The job is to insulate the front half of a stepper stator and hold its coils while a needle winds them. Heights are forward from the stator's front face, radii from the axis.

The stator is 7 mm long. Its eight poles have necks 3.4 mm wide, from 10 to 15.4 mm out; the slots have 0.5 mm corners, backs rounded to 8 mm and mouths 1.05 mm wide. A similar lining enters 3.3 mm from the rear. Each coil is 3.9 mm long and 0.8 mm high, of 0.15 mm enamelled wire. The rotor is 18 mm across. In front is a metal cap: floor at 2.5, wall at radius 16.3 or more. A key on the cap, 2 mm wide at its tip, comes down at radius 15.2, midway between two poles, to a height of 0.8; this part must guide it. Sleeves of 3.4 mm pass through two slots at radius 13.5.

Winding about 90 °C. Tools open straight. 50,000 a year.

PA6 flows into thin walls, insulates and is tough enough to be pushed into the slots, so the part is one moulding.

A 0.6 mm plate lies on the stator. From it a liner 0.66 mm thick runs 3.3 mm into each slot, with 0.1 mm of play and 0.5° of draft. That leaves 0.4 mm between it and the rear lining, so the two never hold each other off the steel.

Each pole has an inner and an outer flange, 1.9 mm high from the stator. They stand 1.3 mm above the plate, 0.5 mm more than the coil, and 0.6 mm short of the cap's floor. The edges under the wire are rounded to 0.5 mm to spare its enamel.

Two posts on the rim form a fork 2.4 mm wide for the key, with chamfered mouths to lead it in. A flat 0.3 mm deep in the plate's edge keeps the gate's stub away from the cap.

CAD program (CadQuery, mm):

```python
"""Front insulator. With a fork for the front cap's key."""

from math import atan2, cos, degrees, hypot, radians, sin, tan
import cadquery as cq

OVERRUN = 20  # how far a cut runs out past the part
SHEET = 0.5
STACK_SHEETS = 14
STACK_LENGTH = STACK_SHEETS * SHEET
POLES = 8
POLE_START = 112.5  # the sleeves and the cap's key come between poles
NECK, SHOE_BACK, YOKE_FLAT = 3.4, 10, 15.4
SLOT_CORNER_R, YOKE_CORNER_R = 0.5, 8
ROTOR_D, AIR_GAP = 18, 0.045
BORE_D = ROTOR_D + 2 * AIR_GAP
POLE_TEETH = 6
POLE_TOOTH_PITCH = 7.1
TOOTH = 0.45
LEAD_IN = 0.3
KEY_START = 15.2
WALL, LINER_PLAY, LINER_WALL, LINER_LENGTH, LINER_DRAFT = 0.6, 0.1, 0.66, 3.3, 0.5
LINER = LINER_PLAY + LINER_WALL
PLATE_D, PLATE_BORE = 32.5, 18.8
GATE_FLAT = PLATE_D / 2 - 0.3  # keeps the gate's stub clear of the cap
FLANGE_TOP, INNER_FLANGE_HALF, OUTER_FLANGE_HALF, WINDING_R = 1.9, 3, 3.4, 0.5
FORK_GAP, FORK_WIDTH = 2.4, 5.8  # for the front cap's key
COIL_BUILD = 0.8
COIL_START, COIL_END = SHOE_BACK + LINER, YOKE_FLAT - LINER
COIL_INSIDE = (NECK + 2 * LINER, STACK_LENGTH + 2 * WALL)


def polar(r, angle):
    return r * cos(radians(angle)), r * sin(radians(angle))


def turned(x, y, angle):
    return polar(hypot(x, y), degrees(atan2(y, x)) + angle)


def slope(angle):
    return tan(radians(angle))


def rounded(corners):
    """A wire from corners (x, y) or (x, y, radius)."""
    outline = cq.Wire.makePolygon([cq.Vector(c[0], c[1], 0) for c in corners], close=True)
    face = cq.Face.makeFromWires(outline)
    for x, y, radius in (c for c in corners if len(c) == 3):
        corner = min(face.Vertices(), key=lambda v: hypot(v.X - x, v.Y - y))
        face = face.fillet2D(radius, [corner])
    return face.outerWire()


def slot_corners(inset=0, widen=0):
    """The winding slot about +x, between two poles; inset moves its sides in, widen moves its mouth's sides out."""
    half = 180 / POLES
    tip = (POLE_TEETH - 1) / 2 * POLE_TOOTH_PITCH + degrees(TOOTH / BORE_D)
    mouth = turned(*polar(BORE_D / 2, tip), -half)[1] - widen
    corner = [SLOT_CORNER_R - inset] if inset < SLOT_CORNER_R else []
    back, neck, flat = SHOE_BACK + inset, NECK / 2 + inset, YOKE_FLAT - inset
    side = [
        (PLATE_BORE / 2 - 2 * LINER, mouth),
        (back / cos(radians(half)) + mouth * slope(half), mouth),
        (*turned(back, neck, -half), *corner),
        (*turned(flat, neck, -half), *corner),
    ]
    return side + [(flat / cos(radians(half)), 0, YOKE_CORNER_R - inset)] + [(x, -y, *r) for x, y, *r in side[::-1]]


def liner_section(draft=0):
    """The liner's wall around a slot, open at the mouth; draft moves all its sides in."""
    outside = slot_corners(LINER_PLAY + draft, draft)
    inside = slot_corners(LINER - draft, draft)
    return rounded(outside[1:-1] + inside[-2:0:-1])


def make_coil():
    """The room that the turns fill, about a pole along +x."""
    width, height = COIL_INSIDE
    outside = cq.Sketch().rect(width + 2 * COIL_BUILD, height + 2 * COIL_BUILD).vertices().fillet(WINDING_R + COIL_BUILD)
    inside = cq.Sketch().rect(width, height).vertices().fillet(WINDING_R)
    plane = cq.Workplane("YZ", origin=(COIL_START, 0, -STACK_LENGTH / 2))
    room = plane.placeSketch(outside).extrude(COIL_END - COIL_START)
    return room.cut(plane.placeSketch(inside).extrude(COIL_END - COIL_START)).val()


def around(shape, start=0):
    """Copies of a shape about the axis, one for each pole."""
    return cq.Workplane("XY").polarArray(0, start, 360, POLES).eachpoint(lambda loc: shape.moved(loc))


def insulator():
    """An end plate with a liner in each slot, and two flanges on each pole to hold the winding."""
    window = cq.Workplane("XY").add(rounded(slot_corners(LINER))).toPending().extrude(WALL).val()
    gate = (
        cq.Workplane("XY")
        .box(PLATE_D, OVERRUN, WALL, centered=(True, False, False))
        .translate((0, -GATE_FLAT - OVERRUN, 0))
    )
    plate = (
        cq.Workplane("XY")
        .circle(PLATE_D / 2)
        .circle(PLATE_BORE / 2)
        .extrude(WALL)
        .cut(around(window))
        .cut(gate)  # flat for the gate
    )
    liner_end = liner_section(LINER_LENGTH * slope(LINER_DRAFT)).translate(cq.Vector(0, 0, -LINER_LENGTH))
    liner = cq.Solid.makeLoft([liner_section(), liner_end], True)
    flanges = (
        cq.Workplane("XY", origin=(0, 0, WALL))
        .polarArray(COIL_START - LINER_WALL / 2, POLE_START, 360, POLES)
        .rect(LINER_WALL, 2 * INNER_FLANGE_HALF)
        .polarArray(COIL_END + LINER_WALL / 2, POLE_START, 360, POLES)
        .rect(LINER_WALL, 2 * OUTER_FLANGE_HALF)
        .extrude(FLANGE_TOP - WALL)
    )
    # the coils round the edges that the wire turns over
    return plate.union(around(liner)).union(flanges).cut(around(make_coil(), POLE_START))


prong = (FORK_WIDTH - FORK_GAP) / 2
fork = (
    cq.Workplane("XY", origin=(0, KEY_START + LINER_WALL / 2, WALL))
    .rarray(FORK_GAP + prong, 1, 2, 1)
    .rect(prong, LINER_WALL)
    .extrude(FLANGE_TOP - WALL)
)
result = (
    insulator()
    .union(fork)
    .edges("|Y")
    .edges(">Z")
    .filter(lambda e: abs(e.Center().x) < FORK_GAP)
    .chamfer(LEAD_IN)
)
```
